Two cast side walls of a camera cage stand at the nose of a small quadcopter. A cross bar has to hold them apart and square there, in front of the lens's lower edge.

Datum is the bar's axis at the middle of the cage. The walls' inner faces are 12.3 mm to each side. Each has a round socket, 3.4 mm across at its mouth and 0.9 mm deep, centred on the axis. Behind it a 2.2 mm hole leads outside, where an M2 x 6 screw has its head 14.6 mm from the middle.

The bar carries the screws' clamping force and light knocks from grass and furniture. It is in plain view. Make 10,000 a year.

Everything here is round and on one axis, so it is a turned piece: 6061-T6 bright bar, drilled and tapped at each end, then anodised because it shows.

Shoulders 24.6 mm apart set the distance between the walls. They are 4.2 mm across, so a ring 0.4 mm wide bears round each 3.4 mm socket. Beyond them a 3.2 mm spigot, 0.8 mm long, enters the 0.9 mm socket and stops short of its floor, so the shoulder always seats first. The spigot takes sideways knocks off the screw.

The screw reaches 8.6 mm from the middle and the spigot ends at 13.1 mm, so 4.5 mm of thread engages. I tap 5 mm and drill 1.5 mm deeper. The middle 13 mm is left at 5 mm diameter, the size of the bar stock, with a short cone at each end.

The part in CadQuery (millimetres):

```python
"""Nose bar."""

import cadquery as cq

M2 = 2.0
LEAD_IN = 0.3
CHEEK_IN = 12.3
NOSE_BAR_D, NOSE_BAR_MID, NOSE_BAR_MID_L, NOSE_BAR_THREAD = 4.2, 5.0, 13.0, 5.0
NOSE_SPIGOT_D, NOSE_SPIGOT_L = 3.2, 0.8

end, step, spigot = CHEEK_IN + NOSE_SPIGOT_L, NOSE_BAR_MID_L / 2, NOSE_SPIGOT_D / 2
half = [
    (M2 / 2, end - NOSE_BAR_THREAD - 1.5),
    (M2 / 2, end),
    (spigot - LEAD_IN, end),
    (spigot, end - LEAD_IN),
    (spigot, CHEEK_IN),
    (NOSE_BAR_D / 2, CHEEK_IN),
    (NOSE_BAR_D / 2, step + 0.8),
    (NOSE_BAR_MID / 2, step),
]
half = [(0, half[0][1] - 0.5), *half]

bar = (
    cq.Workplane("XZ")
    .polyline([*half, *[(r, -z) for r, z in reversed(half)]])
    .close()
    .revolve(360, (0, 0, 0), (0, 1, 0))
)

result = bar
```
